Design the underside of the bridge that closes the top of a delivery robot's arch. It also carries the forward camera. Millimetres: x from the wheel axle toward the doors (travel is toward -x), y from the middle, z from the floor.

- Bridge cover above: inside at mid-width z 950.5 at x -180, 970.5 at x -120. Display behind x -97, y ±102. Its bosses for 3.5 screws end at (-185,±120,933) and (-124,±140,950).
- Two 4 mm steel ribs start at x -148 and -104; their undersides at mid-width are z 941 and 955. The second has M4 threads at y ±120, z 962, reached from its front.
- Cargo box below: top z 915, y ±177, from x -211 back.
- Side panels: seen from the side, their upper edge has corners at (x, z) (-163,828), (-70,885) and (10,916), rounded 60, 300 and 50. The flanks end there, with a 0.6 mm seam.
- Camera: lens at (-221,0,925), looking 40° down, 90 x 60° view; case 14 long, 44 wide, 10 high; screw ears 10.5 behind the lens at y ±27.
- A 1.3 mm window covers the front face between (±59,914) and (±77,932).
- Load: a 14 g camera, and the bridge cover, about 0.3 kg, which no other screws hold. A push on the cover lands on the ribs, 1 mm below it. Visible from below. 800 a year.

The load is trifling; what counts is a clean visible underside that follows a curved gap. I mould it in PC-ABS with a 2.5 mm wall and paint it. That wall passes under both steel ribs.

Four wells lead up to the cover's bosses and sink the screw heads, each on a 2.2 mm floor. Two upright ears, 18 mm wide, stand against the front of the second rib and take its M4 screws.

At the front the liner drops to a chin that holds the window and the camera. Two posts are cut off at 40°, so the moulding itself sets the camera's tilt. An opening in the front wall, 47 mm wide at its foot and wider above, leaves the camera its view.

The holes in the ears and posts run across the mould's draw. They are drilled in a jig afterwards, as are two 6 mm vents in each flank, which keeps slides out of the tool.

The model, in CadQuery:

```python
"""Bridge liner."""

import math
import cadquery as cq

THIN = 2.5
DRAFT, LEAST_DRAFT = 1, 0.6
SEAM = 0.6
CUP_FLOOR, CUP_R = 2.2, 4.2  # well that sinks a screw's head
CLEAR = {3: 3.4, 4: 4.5, 5: 5.5, 6: 6.6, 2.2: 2.6, 2.9: 3.3, 3.5: 3.9}  # clearance hole by screw
PILOT = {2.2: 1.75, 2.9: 2.3, 3.5: 2.8}  # pilot hole by thread-forming screw
CREST = [(-178, 640, 2000), (-163, 828, 60), (-70, 885, 300), (10, 916, 50), (162, 846, 50)]
PANEL = [(-178, 378, 50), *CREST, (166, 285, 60), (255, 233, 35), (255, 130, 600), (245, 47, 20), (86, 47, 18), (27, 276, 25)]
ARCH = [(-245, 222, 800, 208, 930), (-180, 223, 815, 202, 953), (-120, 226, 856, 192, 973), (-70, 228, 886, 182, 982), (30, 226, 915, 172, 986)]
VAULT = [(-245, 216, 199, 913, 18), (-190, 208, 192, 925, 19), (-150, 192, 187, 935, 25), (-105, 191, 186, 949, 36), (-65, 191, 186, 968, 34), (30, 191, 186, 974, 34)]
BROW_X, BROW_Z, BROW_BOW, BROW_RAKE = -226, 930, 26, 0.3  # front face: its middle, its bow at y = 230, its rake
BRIDGE_END = [(-300, 700), (30, 700), (30, 888), (-56, 962, 40), (-84, 1010), (-300, 1010)]
EYE_Z = 925
BRIDGE_VENTS, VENT_D = [(-170, 882), (-166, 826)], 6
BRIDGE_SCREWS = [(-185, 120, 933), (-124, 140, 950)]  # x, y and z of the seat
BRIDGE_EAR = (120, 962)  # y, z
CAMERA_X, CAMERA_TILT = -221, 40  # with 90 x 60 degrees it ranges the floor from 0.3 to 4 m ahead
CAMERA_EARS = (10.5, 27)
SCREEN_W = 204
HEAVY = 4
UPRIGHT_X = (-124, 95)
CROSS_X = (UPRIGHT_X[0] - 20 - HEAVY, UPRIGHT_X[0] + 20)


def tan(degrees):
    return math.tan(math.radians(degrees))


def both(points):
    """The points and their mirror images in y."""
    return [(p[0], side * p[1], *p[2:]) for p in points for side in ((-1, 1) if p[1] else (1,))]


def pair(point):
    """A point (y, z) and its mirror image."""
    return [(-point[0], point[1]), point]


def oblong(u0, u1, v0, v1, radius=0):
    return [(u0, v0, radius), (u1, v0, radius), (u1, v1, radius), (u0, v1, radius)]


def outline(plane, at, corners, inset=0):
    """A closed wire through corners (u, v, radius), moved inward by inset, drawn at this height over the plane."""
    points = [cq.Vector(c[0], c[1], 0) for c in corners]
    hand = math.copysign(1, sum(a.cross(b).z for a, b in zip(points, points[1:] + points[:1])))
    turns = []
    for before, p, after, corner in zip(points[-1:] + points, points, points[1:] + points[:1], corners):
        a, b = (p - before).normalized(), (after - p).normalized()
        angle = math.atan2(a.cross(b).z, a.dot(b))
        p = p + cq.Vector(-a.y - b.y, a.x + b.x, 0) * (hand * inset / (1 + a.dot(b)))
        radius = max(corner[2] - inset * hand * math.copysign(1, angle), 0.6) if any(corner[2:]) else 0
        reach = radius * math.tan(abs(angle) / 2)
        turns.append((p - a * reach, p + (b - a).normalized() * (radius / math.cos(angle / 2) - radius), p + b * reach) if radius else (p,))
    wire = cq.Workplane(plane).workplane(offset=at).moveTo(turns[0][0].x, turns[0][0].y)
    for k, turn in enumerate(turns):
        if k:
            wire = wire.lineTo(turn[0].x, turn[0].y)
        if len(turn) > 1:
            wire = wire.threePointArc(turn[1], turn[2])
    return wire.close()


def loft(sections, ruled=False):
    return cq.Workplane(obj=cq.Solid.makeLoft([s.val() for s in sections], ruled))


def prism(corners, plane, start, end, inset=0, draft=0, true_at=None):
    """The outline carried along the plane's normal. It has its size at true_at, and narrows along the normal by draft."""
    if not draft:
        return outline(plane, start, corners, inset).extrude(end - start)
    true_at = start if true_at is None else true_at
    return loft([outline(plane, at, corners, inset + (at - true_at) * tan(draft)) for at in (start, end)], ruled=True)


def blend(rows, at):
    """The row at this place, on curves through the given rows that never overshoot them."""
    rates = [[(v - u) / (b[0] - a[0]) for u, v in zip(a[1:], b[1:])] for a, b in zip(rows, rows[1:])]
    slopes = [rates[0], *([2 * p * q / (p + q) if p * q > 0 else 0 for p, q in zip(a, b)] for a, b in zip(rates, rates[1:])), rates[-1]]
    k = max(0, min(sum(at >= row[0] for row in rows) - 1, len(rows) - 2))
    step = rows[k + 1][0] - rows[k][0]
    t = (at - rows[k][0]) / step
    return [(1 - t) ** 2 * ((1 + 2 * t) * a + t * step * p) + t * t * ((3 - 2 * t) * b + (t - 1) * step * q)
            for a, b, p, q in zip(rows[k][1:], rows[k + 1][1:], slopes[k], slopes[k + 1])]


def stations(rows, count):
    return [rows[0][0] + (rows[-1][0] - rows[0][0]) * k / (count - 1) for k in range(count)]


def holes(plane, points, d, start, end):
    """Round holes along the plane's normal."""
    return cq.Workplane(plane).workplane(offset=start).pushPoints([p[:2] for p in points]).circle(d / 2).extrude(end - start)


def panel_shadow(inset=-SEAM):
    """The side panel's outline, right across the robot: its neighbours end there."""
    return prism(PANEL, "XZ", -300, 300, inset)


def arch_section(x, inset):
    knee_y, knee_z, shoulder, top = blend(ARCH, x)
    half = [(knee_y + 4, 750), (knee_y, knee_z, 40), (shoulder, top - 5, 34)]
    return outline("YZ", x, [*half, (0, top + 1, 2000), *((-p[0], *p[1:]) for p in half[::-1])], inset)


def vault_section(x, inset):
    foot, shoulder, top, radius = blend(VAULT, x)
    return outline("YZ", x, [(foot, 740), (shoulder, top - 3, radius), (0, top + 1, 2000), (-shoulder, top - 3, radius), (-foot, 740)], -inset)


def arch(inset=0):
    """The outside of the bridge."""
    return loft([arch_section(x, inset) for x in stations(ARCH, 7)])


def vault(inset=0):
    """The room under the bridge, less the chin that holds the camera window; inset goes into the bridge."""
    room = loft([vault_section(x, inset) for x in stations(VAULT, 11)])
    chin = loft([outline("XY", z + inset, oblong(-260, x, -y, y, 4), inset) for z, x, y in ((912, -212, 62), (932, -208, 84))], ruled=True)
    return room.cut(chin)


def brow(inset=0):
    """All that lies behind the bridge's bowed and raked front face."""
    sections = []
    for z in (720, 1005):
        x = BROW_X + inset * 1.05 - BROW_RAKE * (z - BROW_Z)
        side_x = x + BROW_BOW * 1.2
        sections.append(
            cq.Workplane("XY", origin=(0, 0, z))
            .moveTo(side_x, -252)
            .threePointArc((x, 0), (side_x, 252))
            .lineTo(25, 252)
            .lineTo(25, -252)
            .close()
        )
    return loft(sections, ruled=True)


def bridge_end():
    """All that lies before the bridge's swept door-end edge."""
    return prism(BRIDGE_END, "XZ", -270, 270)


def screen_notch(draft=DRAFT):
    return prism(oblong(-97.5, 60, -SCREEN_W / 2 - SEAM, SCREEN_W / 2 + SEAM, 6), "XY", 940, 1000, draft=draft, true_at=970)


CAMERA_SEAT = cq.Plane(cq.Location((CAMERA_X, 0, EYE_Z), (0, 1, 0), -CAMERA_TILT))  # the camera looks along its -x


def bridge_wells(radius, drop=0):
    return cq.Workplane().newObject([
        cq.Solid.makeCone(radius, radius + 25 * tan(DRAFT), 25, cq.Vector(x, y, z - drop), cq.Vector(0, 0, -1))
        for x, y, z in both(BRIDGE_SCREWS)
    ])


ear_x = CROSS_X[1] - THIN

ears_at = [CAMERA_SEAT.toWorldCoords(at) for at in both([CAMERA_EARS])]
over_seat = cq.Workplane(CAMERA_SEAT).box(100, 100, 50, centered=(True, True, False))
posts = [prism(oblong(p.x - 3, p.x + 7, p.y - 2.4, p.y + 2.4), "XY", 913, 940, draft=DRAFT, true_at=p.z).cut(over_seat) for p in ears_at]
ears = [prism(oblong(ear_x + 0.05, ear_x + 2.35, y - 9, y + 9), "XY", 940, BRIDGE_EAR[1] + 6, draft=LEAST_DRAFT, true_at=BRIDGE_EAR[1])
        for y in (-BRIDGE_EAR[0], BRIDGE_EAR[0])]

# the hollow behind the skin, less the wells, posts and ears that stand in it
hollow = brow(THIN).cut(vault(THIN))
for boss in [bridge_wells(CUP_R + 2), *posts, *ears]:
    hollow = hollow.cut(boss)

front = cq.Workplane(origin=(-300, -250, 900)).box(BROW_X + 0.3 + 300, 500, 100, centered=False)
camera_view = (
    cq.Workplane("YZ", origin=(-240, 0, 0))
    .polyline([(-23.5, 916), (23.5, 916), (36, 945), (-36, 945)])
    .close()
    .extrude(23)
)

liner = (
    arch(THIN + 0.4)
    .intersect(bridge_end())
    .intersect(brow())
    .cut(panel_shadow())
    .cut(vault())
    .cut(hollow)
    .cut(screen_notch(draft=-DRAFT))
    .cut(front)
    .cut(camera_view)
    .cut(bridge_wells(CUP_R, CUP_FLOOR))
    .cut(holes("XY", both(BRIDGE_SCREWS), CLEAR[3.5], 925, 955))
    .cut(holes("YZ", pair(BRIDGE_EAR), CLEAR[4], ear_x - 1, ear_x + 4))
    .cut(holes(CAMERA_SEAT, both([CAMERA_EARS]), PILOT[2.2], -6.5, 0))
    .cut(holes("XZ", BRIDGE_VENTS, VENT_D, -212, 212))
)

result = liner
```
